This is the visible ornament on the drive wheel's hubcap, and it has a second job: it hides five openings that the hubcap's mould leaves.

Take the wheel's axis and the hubcap's flat face as datum. The face is flat to radius 64 mm, then falls evenly by 3.5 mm to radius 87.5. It is ASA, 2.2 mm thick. Five holes of 3.1 mm go through it at radius 49, at 0° and every 72°. The openings, 4.2 mm radially by 11.7 mm, are centred at radius 72, each 55° on from a hole.

Leave the face free beyond radius 84, where a screwdriver lifts the hubcap. Shrubs brush past, and the part sees full sun. Volume: 40,000 a year.

The openings decide the outline. Each of the five arms ends in a band between radius 63 and 75 mm, which covers the opening from 69.9 to 74.3 mm with some margin all round. Inside the band each arm has a window, and a 16 mm eye lies in the middle.

The underside follows the hubcap within 0.1 mm, flat and then falling, so no gap shows at the edge. The part is 2.5 mm thick, which lets it cool evenly except over the pegs: there the face may sink a little, and a fine grain in the mould hides it. Corners of the outline have a 1 mm radius.

I use ASA, injection moulded, because it keeps its colour in the sun and melts readily under ultrasound. Five pegs, 3 mm across, go through the hubcap's holes and are melted into heads behind it with ultrasound. That leaves no screw to see. The pegs are 4.2 mm long: at 2.2 mm they would end flush with the hubcap's back, with 0.05 mm of air all round, so there would be nothing to melt and the trim would not hold. The 2 mm that stand out give a head about 4.5 mm wide, and there is over 14 mm of room behind the hubcap. The mould parts along the underside, and the gate sits at the tip of one arm. The edges of the outline, the windows and the eye have 1° of draft, so that each arm narrows toward its outer face: straight edges would drag and hold the part in the outer half of the mould. The pegs have half a degree, to draw from the inner half.

The part in build123d (millimetres):

```python
"""Swirl trim. z points outward, with the hubcap's flat face at z = 47.5; the pegs are at -1 degree and every 72, where the brief counts from 0."""

from functools import cache
from math import cos, radians, sin, tan
from build123d import *

DRAFT = 1
WHEEL_X = 151
WIDTH = 402
HUBCAP_R = 87.5
HUBCAP_FLAT_R = 64
HUBCAP_RISE = 3.5
SWIRL_ARMS, SWIRL_R, SWIRL_T, SWIRL_EYE, SWIRL_TURN = 5, 75, 2.5, 16, 49
SWIRL_EDGE = [(56, 23), (SWIRL_R, 60), (SWIRL_R, 95)]  # radius, angle
SWIRL_WINDOW = [(16.5, 0), (44, 20), (63, 60), (63, 85)]
PEG_R = 49
PEG_TURN = 22


def lean(height, draft=DRAFT):
    return abs(height) * tan(radians(draft))


def polar(radius, angle):
    return radius * cos(radians(angle)), radius * sin(radians(angle))


def pin(d, z0, z1, draft=DRAFT, mode=Mode.ADD):
    """A boss or cored hole along z: d across at z0, narrowing by its draft toward z1."""
    base, h = Plane((0, 0, z0), x_dir=(1, 0, 0), z_dir=(0, 0, z1 - z0)), abs(z1 - z0)
    add(Solid.make_cone(d / 2, d / 2 - lean(h, draft), h, base) if draft else Solid.make_cylinder(d / 2, h, base), mode=mode)


def turned(profile, mode=Mode.ADD):
    """A profile of (radius, z) points, revolved about z."""
    add(Solid.revolve(Face(Wire.make_polygon([(r, 0, z) for r, z in profile])), 360, Axis.Z), mode=mode)


HUBCAP_TOP = WIDTH / 2 - WHEEL_X - SWIRL_T
ARM_TURNS = [SWIRL_TURN + k * 360 / SWIRL_ARMS for k in range(SWIRL_ARMS)]


def at_arms(radius, turn):
    return [Location(polar(radius, arm + turn), arm + turn) for arm in ARM_TURNS]


def hubcap_face(out=0):
    """Profile of all that lies under the hubcap's face."""
    return [(0, 20), (HUBCAP_R + 5, 20), (HUBCAP_R + 5, HUBCAP_TOP + out - HUBCAP_RISE * (HUBCAP_R + 5 - HUBCAP_FLAT_R) / (HUBCAP_R - HUBCAP_FLAT_R)), (HUBCAP_FLAT_R, HUBCAP_TOP + out), (0, HUBCAP_TOP + out)]


@cache
def make_swirl():
    with BuildPart() as p:
        with BuildSketch(Plane.XY.offset(HUBCAP_TOP - 4)):
            with BuildLine():
                for arm in ARM_TURNS:
                    notch, heel, tip = (polar(r, arm + a) for r, a in SWIRL_EDGE)
                    RadiusArc(notch, heel, 160)
                    RadiusArc(heel, tip, -SWIRL_R)
                    Line(tip, polar(SWIRL_EDGE[0][0], arm + SWIRL_EDGE[0][1] + 360 / SWIRL_ARMS))
            make_face()
            for arm in ARM_TURNS:
                with BuildLine():
                    a, b, c, d = (polar(r, arm + turn) for r, turn in SWIRL_WINDOW)
                    RadiusArc(a, b, -120)
                    RadiusArc(b, c, 160)
                    RadiusArc(c, d, -SWIRL_WINDOW[2][0])
                    RadiusArc(d, a, 220)
                make_face(mode=Mode.SUBTRACT)
            fillet(vertices(), 1)
            Circle(SWIRL_EYE / 2, mode=Mode.SUBTRACT)
        extrude(amount=10, dir=(0, 0, 1), taper=DRAFT)  # the mould's outer half forms all these edges
        turned(hubcap_face(SWIRL_T), Mode.INTERSECT)
        turned(hubcap_face(), Mode.SUBTRACT)
        with Locations(*at_arms(PEG_R, PEG_TURN)):  # pegs that stand out 2 behind the hubcap, to be melted into heads
            pin(3, HUBCAP_TOP, HUBCAP_TOP - 4.2, 0.5)
    return p.part


result = make_swirl()
```
